A tablet slides down into a cradle on a massage robot and is lifted out for use by hand. A jaw on each side keeps it from falling forward.

Datum: the line where the tablet's side edge meets the cradle's back face.

- Cradle: 4.76 mm aluminium plate, ending level with the tablet's edge. It can be tapped M4, but no screw may reach the tablet.
- Tablet: 12 mm thick, lying on the cradle's front. Its screen begins 12 mm in from the edge and must stay clear.
- A foam pad, 40 x 9 mm and 2 mm thick, grips the edge when squeezed to 1.4 mm.
- The cradle's arm is 48 mm high here.
- A hand may pull with 20 N. Wiped daily.
- 600 a year.

The tablet slides straight through, so the jaw is a constant C-section: an extrusion in 6063-T6, sawn to the cradle's 48 mm.

The front lip covers 10 mm of the tablet and stops 2 mm short of the screen. The mouth between leg and lip is 17.56 mm, which leaves 0.8 mm over the tablet's face. A gap of 0.3 mm would be too little: powder on the lip and on the back leg takes about 0.16 mm, and the tolerances of extrusion and plate can take the rest, so the tablet might jam. The pads keep the tablet from rattling. The side wall stands 1.4 mm from the tablet's edge, the pad's squeezed thickness. Lip and wall are 3 mm thick; 20 N hardly stresses them.

The back leg lies behind the cradle and takes two M4 screws, 26 mm apart. It is 6 mm thick for a reason: a standard 10 mm screw then enters the cradle by 4 mm and ends 0.76 mm short of the tablet. With a 5.5 mm leg it would end only 0.26 mm short, and such a screw may be 0.29 mm over length, so it could reach the tablet.

The outer corners have a 3 mm radius for hands and cloths. The edges of the sawn ends are broken by 0.5 mm before coating: left sharp, they can catch a hand or cloth, and powder runs thin on them. Powder coating covers the sawn ends.

The model, in build123d:

```python
"""Side jaw, lying on its back: x runs along the tablet's edge, y outward and z to the front. The origin is on the datum line, at half the jaw's height."""

from build123d import *

TABLET = (296, 240, 12)
CRADLE = 4.76
SIDE_JAW = 48
JAW_WALL = 3
JAW_BACK = 6  # keeps a 10 mm screw off the tablet
JAW_HOOK = 10
JAW_GAP = 1.4
CLEAR = {2: 2.2, 2.5: 2.9, 3: 3.4, 4: 4.5, 5: 5.5, 6: 6.6, 8: 9}
DOWN = (Align.CENTER, Align.CENTER, Align.MAX)
FLIP = Rot(180, 0, 0)


def area(points):
    return sum(a[0] * b[1] - a[1] * b[0] for a, b in zip(points, points[1:] + points[:1])) / 2


def outline(points, plane=Plane.XY):
    """A polygon; a third number at a corner is its radius."""
    with BuildSketch(plane) as sketch:
        Polygon(*[p[:2] for p in (points if area(points) > 0 else points[::-1])], align=None)
        for x, y, radius in (p for p in points if len(p) == 3):
            fillet(sketch.vertices().sort_by_distance((x, y, 0))[0], radius)
    return sketch.sketch


def drill(spots, d, depth, above=0.0):
    """Holes that run down each spot's z."""
    with Locations(*[spot * Pos(0, 0, above) for spot in spots]):
        Cylinder(d / 2, depth + above, align=DOWN, mode=Mode.SUBTRACT)


def jaw_screws(length):
    return [Pos(side * (length / 2 - 11), -11, -JAW_BACK) * FLIP for side in (-1, 1)]


def jaw_section():
    front, out = CRADLE + TABLET[2] + 0.8, JAW_WALL + JAW_GAP  # room for powder and tolerances
    return outline([(-20, 0), (-20, -JAW_BACK, 1), (out, -JAW_BACK, 3), (out, front + JAW_WALL, 3), (-JAW_HOOK, front + JAW_WALL, 1), (-JAW_HOOK, front, 1), (JAW_GAP, front), (JAW_GAP, 0)], Plane.YZ)


length = SIDE_JAW

with BuildPart() as jaw:
    extrude(jaw_section(), length / 2, both=True)
    drill(jaw_screws(length), CLEAR[4], JAW_BACK)
    chamfer(jaw.faces().filter_by(Axis.X).edges(), 0.5)  # the sawn ends

result = jaw.part
```
